A small milling tailstock carries its point in a steel block. This part holds the block above the machine's table. Heights are from the table, lengths from the clamping bolt's axis, in mm.

- Block: 34 wide, flat-sided, reaching 10 below the bolt, 43.5 ahead and 36.5 behind. It slides and tilts, then is clamped by one M10 x 80 bolt at 17.5 kN (nut 8.4 high, two hardened washers 22 x 2).
- Bolt height: 38 to 67, stopped at both ends.
- A 13 mm screw head stands out of the block's side, 36.5 ahead of the bolt and level with it.
- Load, 97 ahead and 19 above the bolt: 300 N across, 500 N along.
- Table: 14 mm T-slot; T-bolts 3/8 inch to M12, standing 18 above their seats, under the lowest block.
- Loose keys: 14 wide, 20 long, one M5 screw each.
- Coolant and chips.
- 2,000 a year.

Friction has to hold the block, so I grip it on both sides between two cheeks. The shape is a foot with two uprights, and at 2,000 a year I sand-cast it in iron with one core, 1 degree of draft and 3 mm root radii.

The gap is milled to 34.03 mm. Tightening then bends the 12 mm cheeks by only 0.03 mm in all, which matters because cast iron cracks if bent far. Slots 11 mm wide and 39 mm long give the bolt its 29 mm and stop it at both ends. Raised pads, 62 mm over both, limit the milling for the washers. The cheeks are 48 mm long, so they end 6 mm short of the screw head.

Spot faces at 9.5 mm put the T-bolts' tops at 27.5 mm, just under the block at 28 mm. The end slots are open and 14 mm wide, in line with the key groove. Sole and groove are ground after painting.

CAD program (CadQuery, mm):

```python
"""Body. Painted; the sole, the key groove's flanks and the cheeks' inner faces are finished afterwards, and are bare."""

import cadquery as cq
from math import radians, tan

FOOT_L, FOOT_W, FOOT_T, FOOT_R = 108, 79, 11.5, 3
CHEEK_L, CHEEKS_W, BODY_H = 48, 58, 82
FLARE_L, FLARE_TOP, FLARE_R = 78, 28, 20  # buttresses under the cheeks
ROOT_R, EDGE_R = 3, 1.5
DRAFT = 1  # each way from the middle plane
CAST_STOCK, PRINT_L = 2, 20
PAD_W, PAD_L, PAD_R, PAD_ROOT_R, PAD_DRAFT = 22, 48, 8, 2, 15
PADS_W = 62
CAVITY_L, CAVITY_W, CAVITY_R = 39.5, 35, 3
BRIDGE_H, RELIEF_Z, RELIEF_L = 16, 22, 64  # floor between the cheeks, and the cutter's run-out over it
KEY_W, KEY_DEPTH = 14, 3  # groove for the table keys of a DIN 650 T-slot 14, ground H7 after painting
KEY_SCREW, KEY_SPACING = 5, 57
KEY_THREAD_L, KEY_HOLE_L = 7.5, 9
MOUNT_SPACING = 85  # centres of the open slots' round ends
SEAT_D, SEAT_Z, SEAT_SPACING = 32, 9.5, 96  # their spot faces
SLOT_W = 11
CENTRE_HIGH, CENTRE_LOW = 86, 57
BLOCK_W = 34
AXIS_Z = 19
SIDE_PLAY = 0.03  # the block is ground to suit the gap between the cheeks
BOLT = 10
TAP_DRILL = {5: 4.2, 6: 5, 8: 6.8}
GAP = BLOCK_W + SIDE_PLAY
LIFT = CENTRE_HIGH - CENTRE_LOW
BOLT_Z = CENTRE_HIGH - AXIS_Z
SLOT_Z, SLOT_L = BOLT_Z - LIFT / 2, LIFT + BOLT


def body_outside():
    """The casting's outer form, with machining stock on the sole and the pads."""
    side = (
        cq.Sketch()
        .polygon([
            (-FLARE_L / 2, 0), (FLARE_L / 2, 0), (CHEEK_L / 2, FLARE_TOP), (CHEEK_L / 2, BODY_H),
            (-CHEEK_L / 2, BODY_H), (-CHEEK_L / 2, FLARE_TOP), (-FLARE_L / 2, 0),
        ])
        .vertices("<<Y[1]")
        .fillet(FLARE_R)
    )
    upright = (
        cq.Workplane("XZ")
        .placeSketch(side)
        .extrude(CHEEKS_W / 2, taper=DRAFT)
        .faces("<Y").edges("not <Z").fillet(EDGE_R)
    )
    under = CAST_STOCK + FOOT_W / 2 * tan(radians(DRAFT))
    pad = (
        cq.Workplane("XZ", origin=(0, -CHEEKS_W / 2, SLOT_Z))
        .placeSketch(cq.Sketch().rect(PAD_W, PAD_L).vertices().fillet(PAD_R))
        .extrude((PADS_W - CHEEKS_W) / 2 + CAST_STOCK, taper=PAD_DRAFT)
    )
    pad_root = cq.selectors.BoxSelector(
        (-PAD_W / 2 - 1, -CHEEKS_W / 2 - 0.1, SLOT_Z - PAD_L / 2 - 1),
        (PAD_W / 2 + 1, -CHEEKS_W / 2 + 0.1, SLOT_Z + PAD_L / 2 + 1),
    )
    return (
        cq.Workplane("XZ", origin=(0, 0, (FOOT_T - under) / 2))
        .rect(FOOT_L, FOOT_T + under)
        .extrude(FOOT_W / 2, taper=DRAFT)
        .faces("<Y").edges("<X or >X").fillet(FOOT_R)
        .faces(">Z").edges("not >Y").fillet(EDGE_R)
        .union(upright)
        .edges(cq.selectors.NearestToPointSelector((0, -CHEEKS_W / 2, FOOT_T))).fillet(ROOT_R)
        .union(pad)
        .edges(pad_root).fillet(PAD_ROOT_R)
        .mirror("XZ", union=True)
    )


def body_cavity():
    """Half of the cavity in the sole; its lower half is the core's print."""
    return (
        cq.Workplane("XZ")
        .rect(CAVITY_L, 2 * RELIEF_Z)
        .extrude(CAVITY_W / 2, taper=DRAFT)
        .faces("<Y").edges("<X or >X").fillet(CAVITY_R)
    )


def body_hollow():
    """The core with its prints: the cavity, the relief at the cheeks' roots, and the rough gap between them."""
    gap_h = BODY_H - RELIEF_Z + PRINT_L
    gap = (
        cq.Workplane("XZ", origin=(0, 0, RELIEF_Z + gap_h / 2))
        .rect(CHEEK_L + 2 * PRINT_L, gap_h)
        .extrude(BLOCK_W / 2 - CAST_STOCK, taper=DRAFT)
    )
    return (
        cq.Workplane("XZ", origin=(0, 0, RELIEF_Z))
        .rect(RELIEF_L, 2 * (RELIEF_Z - BRIDGE_H))
        .extrude(CAVITY_W / 2, taper=DRAFT)
        .faces("<Y").edges("<Z or >Z").fillet(ROOT_R)
        .union(gap)
        .union(body_cavity())
        .mirror("XZ", union=True)
    )


outside, hollow = body_outside(), body_hollow()
body = outside.cut(hollow)
body = body.cut(cq.Workplane("XY").rect(2 * FOOT_L, 2 * FOOT_W).extrude(-FOOT_T))  # sole

# inner faces of the cheeks
body = body.cut(cq.Workplane("XY", origin=(0, 0, RELIEF_Z)).rect(FOOT_L, GAP).extrude(BODY_H))

for side in (1, -1):  # washer seats
    seat = cq.Workplane("XY").box(PAD_W, 2 * CAST_STOCK, PAD_L)
    body = body.cut(seat.translate((0, side * (PADS_W / 2 + CAST_STOCK), SLOT_Z)))

# height slots
body = body.cut(
    cq.Workplane("XZ", origin=(0, PADS_W, SLOT_Z)).slot2D(SLOT_L, SLOT_W, 90).extrude(2 * PADS_W)
)

body = body.cut(cq.Workplane("XY").rect(2 * FOOT_L, KEY_W).extrude(KEY_DEPTH))

# T-bolt slots
body = body.cut(
    cq.Workplane("XY")
    .rarray(MOUNT_SPACING + FOOT_L, 1, 2, 1)
    .slot2D(FOOT_L + KEY_W, KEY_W)
    .extrude(BRIDGE_H)
)

# their spot faces
body = body.cut(
    cq.Workplane("XY", origin=(0, 0, SEAT_Z))
    .rarray(SEAT_SPACING + FOOT_L, 1, 2, 1)
    .slot2D(FOOT_L + SEAT_D, SEAT_D)
    .extrude(BRIDGE_H)
)

for diameter, depth in ((KEY_SCREW, KEY_THREAD_L), (TAP_DRILL[KEY_SCREW], KEY_HOLE_L)):
    body = body.cut(
        cq.Workplane("XY", origin=(0, 0, KEY_DEPTH))
        .rarray(KEY_SPACING, 1, 2, 1)
        .circle(diameter / 2)
        .extrude(depth)
    )

result = body
```
